A hoist motor has its copper wires in 36 lined slots of a stator. Each slot needs a closure that keeps the wires from coming out toward the turning rotor.

- Distances are from the motor's axis. The slot begins at 59 mm. Inside its liner it is 5.1 mm wide there, and it widens slowly outward to a depth of 18.5 mm.
- Between slot and bore, steel lips leave an opening 2.5 mm wide. The bore's radius is 57.5 mm.
- The rotor runs at 1,400 rpm with an air gap of 0.4 mm.
- The wire is 0.8 mm thick.
- The core is 160 mm long; the liners stand out 1.5 mm at each end, and the winding heads begin at 2 mm.
- The closure goes in lengthwise after winding, and is varnished in place.
- Insulation class F, 155 °C; it must not conduct.
- 108,000 a year.

A wire of 0.8 mm fits easily through an opening of 2.5 mm, and the rotor passes 0.4 mm from the bore. One loose turn would be cut through, so the opening must be covered over its whole length.

A flat strip does that. It is 5.1 mm wide and fills the slot between the liner's flanks. It overlaps the steel lips by (5.1 - 2.5) / 2 = 1.3 mm on each side, so wires that press inward push it against the lips and cannot push it out.

At 163 mm it ends flush with the liners, 1.5 mm beyond the core and 0.5 mm short of the winding heads.

The thickness is 0.8 mm, which costs 4 % of the slot's depth of 18.5 mm.

I use aramid paper: it insulates, withstands 155 °C and takes up varnish, which bonds it to the winding. A plain rectangle needs only a steel-rule die, even for 108,000 a year.

The part in build123d (millimetres):

```python
"""Slot wedge. x runs across the slot, y along it from one end of the core, and z outward from where the slot begins, 59 mm from the motor's axis."""

from build123d import *

STACK_L = 160
SLOT_WIDTHS = (5.6, 8.8)
LINER_T = 0.25
WEDGE_T = 0.8
CUFF = 1.5


def block(xs, ys, zs, mode=Mode.ADD):
    with Locations(tuple(sum(span) / 2 for span in (xs, ys, zs))):
        Box(*(abs(b - a) for a, b in (xs, ys, zs)), mode=mode)


def across(size, middle=0):
    return (middle - size / 2, middle + size / 2)


with BuildPart() as wedge:
    block(across(SLOT_WIDTHS[0] - 2 * LINER_T), (-CUFF, STACK_L + CUFF), (0, WEDGE_T))

result = wedge.part
```
